Piston for a double-acting air cylinder with a polished 19.05 mm aluminium bore.

Space along the axis: 46.4 mm between end floors, of which 12.7 mm is stroke and two pads take 5 mm each. The pads are polyurethane, 16 mm across with an 8 mm hole. The front one is held by the rod; this part must hold the rear one without glue. The rear floor has a 10 mm hole on the axis.

It carries:
- two lip seals, 12.7 x 19.05 x 3.2 mm, facing opposite ways;
- a split wear ring, 15.9 mm inside, 3.2 mm wide;
- a magnet in two halves, 12.75 x 18.4 x 3 mm.

The rod has a 9.5 mm shoulder and an 11 mm long 1/4-28 tail. It is tightened to 4 N m while a 3/16 inch key holds the piston. In the hardest stops the rod pulls or pushes on it with 2.3 kN. No air may pass through. 1,000 a year.

Length is settled: 46.4 less stroke and pads leaves 23.7 mm. Into that go four grooves, with 2.8 mm end lands behind the pads and 1.2 mm lands between. The lands are 18.7 mm across, so only the wear ring and seals touch the bore. I turn it from 6061-T6, which is light and doesn't short the magnet's field as steel would.

At the front a 3 mm deep socket centres the rod's shoulder, and the thread behind it is blind, so no seal is needed there. Tightening gives 4 / (0.2 x 0.00635) = 3.1 kN, above the 2.3 kN stop. With an inward stop added, the shoulder's 30 mm² sees at most 180 MPa.

At the rear a hub with an 8 mm neck takes the pad. Its 9.5 mm head, 1.5 mm long, keeps the pad on and enters the 10 mm hole at the end of the stroke. The key socket sits in this hub, and about 3.6 mm of solid metal separates it from the rod's hole.

The part in FreeCAD (millimetres):

```python
"""Piston. One piece with a blind thread, so that no air passes through it."""

from math import cos, pi, radians, sin, tan
import FreeCAD as App
import Part
from FreeCAD import Vector

INCH = 25.4
BORE = 3 / 4 * INCH
STROKE = 1 / 2 * INCH
EDGE = 0.3  # broken edges and the mouths of holes
DRILL_POINT = 118
ROD_THREAD = 6.35
ROD_DRILL = 5.5
GAP = 40
RECESS_DEPTH = 3.2
TUBE_L = GAP + 2 * RECESS_DEPTH
KEY_AF = 4.8
KEY_OVER, CHIP_ROOM = 0.1, 1  # by which a broach's pilot hole is wider and deeper
BEARING_BORE = 3 / 8 * INCH
PAD_HOLE = 8
PAD_T = 5
PISTON_D, PISTON_L = 18.7, TUBE_L - STROKE - 2 * PAD_T
HUB_D, HUB_H, HUB_LEAD = 9.5, PAD_T + 1.5, 0.6  # its head keeps the rear pad on
PISTON_KEY_DEPTH = 5  # holds the piston while the rod is tightened
SEAL_ROOT = 12.7
SEAL_GROOVE = 4
MAGNET_GROOVE = 3.1
WEAR_ROOT = 5 / 8 * INCH
WEAR_GROOVE = 3.4
SOCKET_DEPTH, PISTON_TAPPED, PISTON_DRILLED = 3, 15.5, 17.5  # takes the rod's end
END_LAND = 2.8  # backs a pad
LAND = (PISTON_L - 2 * END_LAND - 2 * SEAL_GROOVE - MAGNET_GROOVE - WEAR_GROOVE) / 3
MAGNET_AT = END_LAND + SEAL_GROOVE + LAND
WEAR_AT = MAGNET_AT + MAGNET_GROOVE + LAND
PISTON_GROOVES = [  # root, height, width
    (SEAL_ROOT, END_LAND, SEAL_GROOVE),
    (SEAL_ROOT, MAGNET_AT, MAGNET_GROOVE),
    (WEAR_ROOT, WEAR_AT, WEAR_GROOVE),
    (SEAL_ROOT, PISTON_L - END_LAND - SEAL_GROOVE, SEAL_GROOVE),
]


def half_section(*corners):
    """Half of a round piece's section, from (diameter, height) corners."""
    points = [Vector(d / 2, 0, z) for d, z in corners]
    return Part.Face(Part.makePolygon(points + points[:1]))


def turned(section):
    """Round solid from its half section."""
    return section.revolve(Vector(0, 0, 0), Vector(0, 0, 1), 360)


def band(inner, outer, start, width):
    """Section of a plain ring or of a groove."""
    return half_section((inner, start), (outer, start), (outer, start + width), (inner, start + width))


def point_depth(d):
    """Length of a drill's point."""
    return d / 2 / tan(radians(DRILL_POINT / 2))


def drilled(d, depth):
    """Wall and point of a blind drilled hole."""
    return (d, depth), (0, depth + point_depth(d))


def countersunk(d):
    """Mouth of a hole, broken at 45 degrees."""
    return (d + 2 * EDGE, 0), (d, EDGE)


def stepped_hole(z, way, *wall):
    """Solid of a hole along way (1 up, -1 down) from height z; wall lists (diameter, depth)."""
    corners = [(0, wall[0][1]), *wall]
    return turned(half_section(*[(d, z + way * depth) for d, depth in corners]))


def broached(z, way, across, depth):
    """Solid of a hexagon socket."""
    radius = across / 2 / cos(pi / 6)
    corners = [Vector(radius * cos(i * pi / 3), radius * sin(i * pi / 3), z) for i in range(6)]
    hexagon = Part.Face(Part.makePolygon(corners + corners[:1]))
    return hexagon.extrude(Vector(0, 0, way * depth))


def key_socket(part, z, way, depth):
    """Cuts a drilled and broached socket for the small key into the part."""
    pilot = stepped_hole(z, way, (KEY_AF + KEY_OVER, 0), *drilled(KEY_AF + KEY_OVER, depth + CHIP_ROOM))
    return part.cut(pilot).cut(broached(z, way, KEY_AF, depth))


piston = turned(half_section(
    (0, -HUB_H),
    (HUB_D - 2 * HUB_LEAD, -HUB_H),
    (HUB_D, -HUB_H + HUB_LEAD),
    (HUB_D, -PAD_T),
    (PAD_HOLE, -PAD_T),
    (PAD_HOLE, 0),
    (PISTON_D - 2 * EDGE, 0),
    (PISTON_D, EDGE),
    (PISTON_D, PISTON_L - EDGE),
    (PISTON_D - 2 * EDGE, PISTON_L),
    (0, PISTON_L),
))
for root, start, width in PISTON_GROOVES:
    piston = piston.cut(turned(band(root, BORE, start, width)))
piston = piston.cut(stepped_hole(
    PISTON_L, -1, *countersunk(BEARING_BORE), (BEARING_BORE, SOCKET_DEPTH), (ROD_THREAD, SOCKET_DEPTH),
    (ROD_THREAD, PISTON_TAPPED), (ROD_DRILL, PISTON_TAPPED), *drilled(ROD_DRILL, PISTON_DRILLED)))
piston = key_socket(piston, -HUB_H, 1, PISTON_KEY_DEPTH)

result = piston
Part.show(result)
```
